- Main circuit board of a worn coaching device. Datum: x along the battery above it, from its foot; y across, from its middle line; mm.
- M2 screws at (5, −5), (21, −5), (12.5, −27), (23.5, −27). Plain support under (−15, −24).
- A battery-holder post, 5.7 mm across, passes beside the board at (10.5, 9.5).
- Controller module, 33 × 18, centred at (−9.5, −21): two rows of 12 pins at 2.54, from x = −22.2 to 5.7, rows 15.24 apart, plus two bus pins at (−10.8, −16.3) and (−13.3, −16.3).
- Push button at (38, −26), four pins on 6.5 × 4.5.
- Soldered wires: ten to the wrist, eight and four to the elbow, two for supply, two for a sounder.
- A thumb pushes 50 N on the module's serial socket at (−24.7, −21).
- Room: 80 × 55. Sweat nearby. 20 a year.

The wires and the holder's post decide the outline. The board is FR4, 1.6 mm thick, etched and drilled, 75 × 50 mm overall.

The main field carries the module and all four screws. Its edge at y = 6 passes the holder's post with about 0.6 mm to spare. A tongue 10 mm wide runs up to y = 19 and holds eight elbow wires. The ten wrist wires sit at its root, so each bundle leaves together. The other four elbow wires sit at the edge near x = 25. An arm reaches out to x = 44 for the button, and the supply and sounder wires sit at the opposite end.

The thumb's 50 N acts 9.7 mm beyond the plain support. The board there is 20 mm wide, less two pin holes, and sees about 63 MPa, which FR4 carries easily.

Screw holes are 2.4 mm. All pin and wire holes are 1 mm, so one drill serves them. Corners are rounded by 1 mm.

Sweat corrodes bare copper and solder joints, and an etched board leaves both open to it. So both faces are varnished once the board is soldered and tested, with the button and the serial socket masked. A joint that is resoldered later is varnished again.

The part in CadQuery (millimetres):

```python
"""Carrier board."""

import cadquery as cq

BOARD_T = 1.6
BOARD_OUTLINE = [(-31, -31), (44, -31), (44, -20), (27, -20), (27, 6), (0, 6), (0, 19), (-10, 19), (-10, -11), (-31, -11)]
BOARD_CORNER = 1
HOLDER_SCREWS = [(5, -5), (21, -5), (10.5, 9.5)]  # two through the board and one beside it
BRACKET_SCREWS = [(12.5, -27), (23.5, -27)]
BOARD_SCREWS = HOLDER_SCREWS[:2] + BRACKET_SCREWS
M2_CLEAR, PITCH, PAD_HOLE = 2.4, 2.54, 1
MODULE_AT = (-9.5, -21)
MODULE_ROWS = 15.24
MODULE_PINS = 12
BUS_FROM_A2, BUS_INBOARD = (1.27, 3.81), 2.92  # the Pro Mini's A4 and A5 lie off the grid, toward its serial end
BUTTON_AT = (38, -26)  # clear of holder, sounder and leads for a fingertip of 20
TACT_SWITCH_PX = 6.5  # terminals apart along x, middle of hole or pad
TACT_SWITCH_PY = 4.5  # terminals apart along y


def grid(x, y, across, up, pitch=PITCH):
    return [(x + pitch * i, y + pitch * j) for j in range(up) for i in range(across)]


SUPPLY_PADS, SOUNDER_PADS = grid(-28.8, -17, 1, 2), grid(-28.8, -28, 1, 2)
TRUNK_PADS = grid(-7.8, -8.5, 2, 5)
ELBOW_PADS = grid(-7.8, 9, 2, 4)
BRANCH_PADS = grid(25.2, -3.5, 1, 4)
MODULE_PADS = [(MODULE_AT[0] + PITCH * (i - 5), MODULE_AT[1] + side * MODULE_ROWS / 2) for side in (-1, 1) for i in range(MODULE_PINS)]
BUS_PADS = [(MODULE_AT[0] - back, MODULE_AT[1] + MODULE_ROWS / 2 - BUS_INBOARD) for back in BUS_FROM_A2]
BUTTON_PADS = [(BUTTON_AT[0] + i * TACT_SWITCH_PX / 2, BUTTON_AT[1] + j * TACT_SWITCH_PY / 2) for j in (1, -1) for i in (-1, 1)]

board = (
    cq.Workplane("XY")
    .polyline(BOARD_OUTLINE)
    .close()
    .extrude(BOARD_T)
    .edges("|Z")
    .fillet(BOARD_CORNER)
    .faces(">Z")
    .workplane(origin=(0, 0, BOARD_T))
    .pushPoints(BOARD_SCREWS)
    .hole(M2_CLEAR)
    .pushPoints(SUPPLY_PADS + SOUNDER_PADS + TRUNK_PADS + ELBOW_PADS + BRANCH_PADS + MODULE_PADS + BUS_PADS + BUTTON_PADS)
    .hole(PAD_HOLE)
)

result = board  # varnished on both faces once it is soldered and tested
```
